- Covers the top of a machine cabinet and keeps hands out. Nobody stands on it. 40 a year.
- The frame below is 2,120 x 1,180 mm outside, with a flat top of 40 mm wide tubes: one along each edge, and two across at x = -510 and 585 mm. All positions are from the centre, x along the length.
- M4 threads in the frame: at x = 0, ±470 and ±940 with y = ±570, and at x = ±1,040 with y = 0. The tubes are tapped before they are welded together.
- At each corner a 40 mm square plug, centred on x = ±1,040, y = ±570, stands 10 mm above the frame. It carries a lifting eye, which must stay usable with the roof on.
- A signal tower of 0.43 kg stands at x = -975, y = -500, on a 22 mm threaded barrel with a nut below.
- Machinery keeps at least 40 mm below the frame's top.

Apart from the light tower this cover carries only itself, so it is one flat sheet of 1.5 mm DC01, laser cut and powder coated. It needs no folds, because the frame supports it on all four edges and along two cross tubes. The largest open field, about 1,055 x 1,100 mm, will sag by some millimetres, and there is 40 mm free below.

The sheet is 2,096 x 1,156 mm and weighs 2.10 x 1.16 x 0.0015 x 7,850 = 29 kg. It ends 12 mm inside the frame's outline and still laps the edge tubes by 28 mm.

Each corner has a notch that clears the plug by 5 mm. The lifting eyes thus bear on the frame, and the roof never sees the lifting load.

Twelve 7 mm holes take the M4 screws, with 12 mm washers under the screw heads. The usual 4.5 mm holes would leave only 0.25 mm of play all round. The threads lie up to 1,140 mm apart across the frame and 2,080 mm along it, and a welded frame of that size is easily a millimetre or more out, so some screws would miss. The 7 mm holes give 1.5 mm all round and still leave 4.5 mm of sheet to the edge. The tower has a 22.3 mm hole, centred only 45 and 50 mm from the edge tubes, where the sheet is well held.

CAD program (CadQuery, mm):

```python
"""Roof."""

import cadquery as cq

ROOF_SCREW_HOLE = 7  # for M4 with 12 mm washers; wide, for the scatter of the welded frame
LENGTH = 2120
DEPTH = 1180
TUBE = 40
POST_X, POST_Y = (LENGTH - TUBE) / 2, (DEPTH - TUBE) / 2
ROOF_INSET, ROOF_SCREW_XS = 12, (-940, -470, 0, 470, 940)
SHEET = 1.5
BUTTON_HOLE = 22.3
TOWER_AT = (-975, -500)

post_cutouts = (
    cq.Workplane("XY")
    .rarray(2 * POST_X, 2 * POST_Y, 2, 2)
    .rect(TUBE + 10, TUBE + 10)
    .extrude(SHEET)
    .edges("|Z")
    .fillet(3)
)

screws = [(x, y) for x in ROOF_SCREW_XS for y in (-POST_Y, POST_Y)]
screws += [(-POST_X, 0), (POST_X, 0)]

roof = (
    cq.Workplane("XY")
    .box(LENGTH - 2 * ROOF_INSET, DEPTH - 2 * ROOF_INSET, SHEET, centered=(True, True, False))
    .cut(post_cutouts)
    .faces(">Z")
    .workplane(origin=(0, 0, SHEET))
    .pushPoints(screws)
    .hole(ROOF_SCREW_HOLE)
    .pushPoints([TOWER_AT])
    .hole(BUTTON_HOLE)
)

result = roof
```
